- Hollow middle of a shoe that hangs under an underwater vehicle's port bow, where it is the lowest thing on the vehicle.
- Two upright 4.76 mm aluminium plates hold it, one at each end. Their facing sides are 245 mm apart.
- Each plate offers a square of 164 mm to join it to, turned 38° from level. The box should nearly fill it.
- Each plate has three 12 mm holes inside that square: one in the middle, and two 85 mm from it toward opposite corners, near the top and the bottom.
- Load: a touch on mud with about 1 kN.
- Sea water at 610 bar, drained on deck.
- One a year.

This is a spacer with a large face, so a short length of square tube does it: 152.4 mm across with a 4.76 mm wall, sawn square to 245 mm. In 6061 it welds to the end plates. It leaves 6 mm of each plate all round as a ledge for the weld.

The touch on the bottom asks little. As a beam between the plates the tube sees less than 1 MPa from 1 kN. A solid block of that size would weigh 15 kg; the tube weighs under 2.

It needs no flood holes of its own. The plates' holes open into it near its highest and lowest corners, so air leaves at the top as it sinks, and water runs out at the bottom on deck.

CAD program (FreeCAD, mm):

```python
"""Shoe box, drawn level along x with one end at x = 0. In place it is turned 38°, in line with the squares on the end plates. It floods and drains through the three holes in each plate."""

import FreeCAD as App
import Part
from FreeCAD import Vector

SHEET = 4.76
SHOE_W = 152.4
SHOE_L = 245


def box_tube(section, x0, x1):
    """Box section along x."""
    width, height, wall = section
    outside = Part.makeBox(x1 - x0, width, height, Vector(x0, -width / 2, -height / 2))
    inside = Part.makeBox(
        x1 - x0 + 2 * height,
        width - 2 * wall,
        height - 2 * wall,
        Vector(x0 - height, wall - width / 2, wall - height / 2),
    )
    return outside.cut(inside)


section = (SHOE_W, SHOE_W, SHEET)
x0 = 0
x1 = SHOE_L

tube = box_tube(section, x0, x1)

result = tube
Part.show(result)
```
